- Second wheel of a two-gear absolute encoder. Its angle and the motor's must part by one full turn per output turn, at 7.75 motor turns per output turn.
- Heights from the sensor chip's face, z = 0, motor at +z.
- Driven by a pinion on the motor shaft: 27 teeth, module 0.5, 20°, glass-filled PBT, teeth at z = 0.8 to 3.9. Axes 14.65 mm apart.
- Runs in one ball bearing, 3 × 7 × 3 mm, at z = 5.6 to 8.6; its inner ring is 4.3 mm across at the face.
- Carries a magnet, 3 mm across and 2 mm thick, 0.8 mm from the chip.
- A fixed boss round the motor shaft, 9.1 mm in radius, begins at z = 4.3.
- 2,770 rpm, almost no torque, no lubricant, normal indoor humidity.
- 10,000 a year.

The tooth count follows from the drift: 27/(1 - 1/7.75) = 31.

Gear and shaft are one moulding, since a separate pin would add a piece and a fit for no load. Unfilled PA6 is tough enough for the thin journal, and as a different plastic from the pinion it runs dry against it. It swells with damp. The axes are 0.15 mm further apart than the 14.5 mm the teeth need, and the teeth are thinned by 0.06 mm, which leaves room for that.

The teeth are 3.1 mm wide, so they pass 0.4 mm under the fixed boss. A 4 mm hub rises to the bearing and stops on its inner ring, which sets the magnet's gap to the chip. The journal is 2.94 mm, with room for adhesive in the 3 mm bore.

The magnet sits in a 3.12 mm pocket. Behind it the hub is cored out with a tapered hole, to avoid a thick section that would sink.

The part in build123d (millimetres):

```python
"""Encoder wheel. z = 0 is its magnet face, 0.8 mm above the chip's face; the motor is at +z."""

import math
from collections import namedtuple
from build123d import *

Bearing = namedtuple("Bearing", "bore outer width shoulder")
Gear = namedtuple("Gear", "module teeth shift backlash")
LEAD_IN = 0.3  # chamfer on seats and spigots
BOND_GAP = 0.03  # a side, in bonded joints
COVER_H = 13.5
WHEEL_BEARING = Bearing(3, 7, 3, 4.3)  # 683
WHEEL = Gear(0.5, 31, 0, 0.06)
ENCODER_GEAR_T = 3.1
WHEEL_HUB_D = 4
WHEEL_MAGNET_D = 3
SENSE_MAGNET_T, SENSE_GAP = 2, 0.8
ENCODER_CHIP = (3.9, 4.9, 1.6)  # SOIC-8
BOARD_T = 1.6
BOARD_Z = 4.7
BOARD_TOP_Z = BOARD_Z + BOARD_T
ENCODER_Z = BOARD_TOP_Z + ENCODER_CHIP[2] + SENSE_GAP
STANDING = (Align.CENTER, Align.CENTER, Align.MIN)


def polar(radius, angle):
    return radius * math.cos(math.radians(angle)), radius * math.sin(math.radians(angle))


def half_section(points):
    """The sketch that is revolved about z."""
    with BuildSketch(Plane.XZ) as section:
        Polygon(*[point[:2] for point in points], align=None)
        for radius, z, corner in (point for point in points if len(point) == 3):
            fillet(section.vertices().sort_by_distance((radius, z, 0))[0], corner)
    return section.sketch


def tip_radius(gear, addendum=1.0):
    return gear.module * (gear.teeth / 2 + gear.shift + addendum)


def flank(gear, addendum=1.0, dedendum=1.25):
    """One 20 degree involute from its foot to the tip, as (radius, degrees from the tooth's middle)."""
    pressure = math.radians(20)
    base = gear.module * gear.teeth / 2 * math.cos(pressure)
    half = (math.pi / 2 + 2 * gear.shift * math.tan(pressure) - gear.backlash / gear.module) / gear.teeth + math.tan(pressure) - pressure
    first, last = (math.sqrt(max((r / base) ** 2 - 1, 0)) for r in (tip_radius(gear, -dedendum), tip_radius(gear, addendum)))
    rolls = [math.sqrt(first**2 + (last**2 - first**2) * k / 4) for k in range(5)]
    return [(base * math.hypot(1, roll), math.degrees(half - roll + math.atan(roll))) for roll in rolls]


def gear_outline(gear, addendum=1.0, dedendum=1.25, start=0.0):
    """A spur gear with a tooth at the angle start."""
    points, root, pitch = flank(gear, addendum, dedendum), tip_radius(gear, -dedendum), 360 / gear.teeth
    (foot, foot_angle), (tip, tip_angle) = points[0], points[-1]
    with BuildSketch() as outline:
        with BuildLine():
            for middle in (start + k * pitch for k in range(gear.teeth)):
                for side in (-1, 1):
                    Spline(*[polar(radius, middle + side * angle) for radius, angle in points])
                    if foot > root + 0.001:
                        Line(polar(root, middle + side * foot_angle), polar(foot, middle + side * foot_angle))
                CenterArc((0, 0), tip, middle - tip_angle, 2 * tip_angle)
                CenterArc((0, 0), root, middle + foot_angle, pitch - 2 * foot_angle)
        make_face()
    return outline.sketch


WHEEL_STOP = COVER_H - ENCODER_Z
WHEEL_POCKET_R = WHEEL_MAGNET_D / 2 + 2 * BOND_GAP


def magnet_pocket(radius):
    return half_section([(0, 0), (radius + LEAD_IN, 0), (radius, LEAD_IN), (radius, SENSE_MAGNET_T), (0, SENSE_MAGNET_T)])


journal, end = WHEEL_BEARING.bore / 2 - BOND_GAP, WHEEL_STOP + WHEEL_BEARING.width
with BuildPart() as wheel:
    extrude(gear_outline(WHEEL), ENCODER_GEAR_T, dir=(0, 0, 1))
    revolve(half_section([(0, ENCODER_GEAR_T), (WHEEL_HUB_D / 2 + 0.05, ENCODER_GEAR_T), (WHEEL_HUB_D / 2, WHEEL_STOP), (journal, WHEEL_STOP),
                          (journal, end - LEAD_IN), (journal - LEAD_IN, end), (0, end)]), Axis.Z)
    revolve(magnet_pocket(WHEEL_POCKET_R), Axis.Z, mode=Mode.SUBTRACT)
    Cone(WHEEL_HUB_D / 4, WHEEL_HUB_D / 6, WHEEL_STOP - LEAD_IN, align=STANDING, mode=Mode.SUBTRACT)  # cores the hub out

result = wheel.part
```
